A robot's thin ABS shell, 3.2 mm thick, needs a firm connection along each side of its flat top. This part sits under the top. It joins the shell to two posts, and gives the lid's screws something to hold in, since no hand can get under there.

Measure from the lid's middle, x outward and y rearward. The lid's three M4 screws are at x = 155, y = -161, 0 and 161. The 12 mm posts have M4 threads and stand at x = 149, y = -146 and 106; they will be cut to suit your thickness. Above each post the shell has a 9 mm hole, which lets a 7.6 mm screw head through.

The flat underside is free from x = 120 to 163 and y = -179 to 179. Shell and camera weigh under 4 kg. One part number should serve left and right: 120 a year.

Screws that clamp ABS directly work loose as it creeps. Here the post screws' heads pass through the shell's 9 mm holes and land on the strip, so that joint is metal on metal, and the shell rests on the strip, with the long bond to hold it down. The lid's three screws do still squeeze the ABS, between lid and strip, so they must be tightened again once it has settled.

The strip is 20 × 338 mm with 2 mm corners. Its middle lies at x = 152, halfway between the two rows, so the holes sit 3 mm to either side. Three 5.4 mm holes take M4 clinch nuts for the lid, which stay put when the lid is off. Two 4.5 mm holes take the post screws.

All holes go straight through a flat piece. Turned over, it therefore fits the other side, with the nuts pressed in from whichever face is then underneath. It is laser cut from 2 mm 5052-H32 without any bend, and its edges are brushed.

The part in CadQuery (millimetres):

```python
"""Nut strip. Glued under the shell's top, it is screwed onto two posts, and carries the nuts of the lid's screws. Turned over, the left one is the right one.
The left one is drawn, with the origin in the middle of its underside. LID_Y and SHELL_POST_YS count from the robot's middle, 116 mm ahead of the lid's; LID_BOLT counts from the lid's."""

import cadquery as cq

CLEAR = {3: 3.4, 4: 4.5, 5: 5.5, 6: 6.6, 8: 8.4, 10: 10.2}
CLINCH = {4: (5.4, 7.9, 2), 5: (6.4, 8.7, 2)}  # hole, body, height
ARM_X = 149
LID_Y = 116
LID_BOLT = (155, 161)
NUT_STRIP, NUT_STRIP_X = (20, 338, 2), 152
SHELL_POST_YS = (-30, 222)

SHELL_POSTS = [(ARM_X, y) for y in SHELL_POST_YS]
LID_BOLTS = [(LID_BOLT[0], LID_Y + row * LID_BOLT[1]) for row in (-1, 0, 1)]

strip = cq.Workplane("XY").box(*NUT_STRIP, centered=(True, True, False)).edges("|Z").fillet(2)
for d, places in ((CLINCH[4][0], LID_BOLTS), (CLEAR[4], SHELL_POSTS)):
    strip = (
        strip.faces(">Z")
        .workplane(origin=(0, 0, 0))
        .pushPoints([(x - NUT_STRIP_X, y - LID_Y) for x, y in places])
        .hole(d)
    )

result = strip
```
